Each segment of a steel crawler chain stands on the ground through one of these; 8,640 are needed a year. Datum: the segment's rear pin axis, x toward the next pin at 145 mm, y from the chain's middle, z toward the wheels.

- Two links bear on it at z = -29. Their outer faces are at y = ±66.5.
- Four M12 bolts hold it: x = 49.5 at y = ±51.5, and x = 95.5 at y = ±47.5.
- The ground is at z = -50, and the track is 350 mm wide.
- Neighbours follow every 145 mm. Joints fold by 38 degrees round the wheels and bend back by up to 10. The rounded link ends, of radius 27.5 about the pin, swing past.
- Stones must not drop through between neighbours.
- Worst load: a stone under one end takes a roller's share, 8.3 kN.
- It must grip soft ground and resist wear by rock.

A stone under the end bends the shoe about the link: 8.3 kN x 108 mm = 0.9 kN m. Beside the notches 127 mm of length is left, and a bare 6 mm plate would see about 1,180 MPa there. Three grousers, 15 mm high, run the full width and bring it down to about 290 MPa, and they also give the grip.

At 8,640 a year a forging die pays. The grousers taper from 16 mm at the root to 9 at the tip, and the ends have 4 degrees of draft, so the shoe leaves the die. The steel is 42CrMo4, hardened to 45 HRC against rock.

The rear edge rises into a lip that reaches 15 mm behind the pin and covers the gap to the neighbour. Two milled notches, 46 mm wide, let the link ends swing through that lip. The four bolt holes are 12.5 mm and are drilled before hardening.

The model, in CadQuery:

```python
"""Shoe."""

import math
import cadquery as cq


def tan(degrees):
    return math.tan(math.radians(degrees))


RIGHT, LEFT = SIDES = -1, 1
PITCH = 145
SHOE_FACE = 29
PIN_Z = 50
LINK_STEP = 49.5
SHOE_BOLTS = [(PITCH / 2 - 23, LINK_STEP + 2), (PITCH / 2 + 23, LINK_STEP - 2)]
SHOE_BOLT_HOLE = 12.5
SHOE_W, SHOE_T, SHOE_DRAFT = 350, 6, 4
GROUSER_XS, GROUSER_TIP, GROUSER_ROOT = (23, PITCH / 2, 134), 9, 16
NOTCH_Y, NOTCH_W, NOTCH_X, NOTCH_R = 51, 46, 15, 6.5  # the lip clears the link ends
SHOE_INSIDE = [(-15, -16.5), (-4, -22, 20), (5, -22, 10), (15, -SHOE_FACE, 6), (PITCH - 3, -SHOE_FACE)]
SHOE_BACK = -SHOE_FACE - SHOE_T
SHOE_PROFILE = [
    *SHOE_INSIDE,
    (GROUSER_XS[2] + GROUSER_TIP / 2, -PIN_Z, 2), (GROUSER_XS[2] - GROUSER_TIP / 2, -PIN_Z, 2), (GROUSER_XS[2] - GROUSER_ROOT / 2, SHOE_BACK, 3),
    (GROUSER_XS[1] + GROUSER_ROOT / 2, SHOE_BACK, 3), (GROUSER_XS[1] + GROUSER_TIP / 2, -PIN_Z, 2),
    (GROUSER_XS[1] - GROUSER_TIP / 2, -PIN_Z, 2), (GROUSER_XS[1] - GROUSER_ROOT / 2, SHOE_BACK, 3),
    (GROUSER_XS[0] + GROUSER_ROOT / 2, SHOE_BACK, 3), (GROUSER_XS[0] + GROUSER_TIP / 2, -PIN_Z, 2), (GROUSER_XS[0] - GROUSER_TIP / 2, -PIN_Z, 2),
    (GROUSER_XS[0] - GROUSER_ROOT / 2, -35.5, 4), (3, -28.5, 8), (-5, -28, 22), (-14.5, -22.5),
]
SHOE_HOLES = [(x, way * y) for x, y in SHOE_BOLTS for way in SIDES]


def outline(corners, plane="XY"):
    """A closed outline through corners (x, y), the first one sharp; a third number rounds the corner."""
    wire = cq.Workplane(plane).moveTo(*corners[0][:2])
    for k, (x, y, *size) in enumerate(corners[1:], 1):
        if not size:
            wire = wire.lineTo(x, y)
            continue
        radius = size[0]
        here = cq.Vector(x, y)
        back = (cq.Vector(*corners[k - 1][:2]) - here).normalized()
        on = (cq.Vector(*corners[(k + 1) % len(corners)][:2]) - here).normalized()
        half = math.acos(back.dot(on)) / 2
        leg = radius / math.tan(half)
        crown = here + (back + on).normalized() * (radius * (1 / math.sin(half) - 1))
        start, end = here + back * leg, here + on * leg
        wire = wire.lineTo(start.x, start.y).threePointArc((crown.x, crown.y), (end.x, end.y))
    return wire.close()


def shoe_forging():
    top = SHOE_INSIDE[0][1]
    low = SHOE_W / 2 - (PIN_Z + top + 1) * tan(SHOE_DRAFT)
    high = SHOE_W / 2 + tan(SHOE_DRAFT)
    ends = (
        cq.Workplane("YZ")
        .polyline([(low, -PIN_Z - 1), (high, top + 1), (-high, top + 1), (-low, -PIN_Z - 1)])
        .close()
        .extrude(2 * PITCH, both=True)
    )
    return outline(SHOE_PROFILE, "XZ").extrude(SHOE_W / 2 + 5, both=True).intersect(ends)


notches = (
    cq.Workplane("XY")
    .pushPoints([(NOTCH_X - 30, way * NOTCH_Y) for way in SIDES])
    .rect(60, NOTCH_W)
    .extrude(-PIN_Z)
    .edges("|Z")
    .fillet(NOTCH_R)
)

shoe = (
    shoe_forging()
    .cut(notches)
    .copyWorkplane(cq.Workplane("XY", origin=(0, 0, -SHOE_FACE)))
    .pushPoints(SHOE_HOLES)
    .hole(SHOE_BOLT_HOLE)
)

result = shoe
```
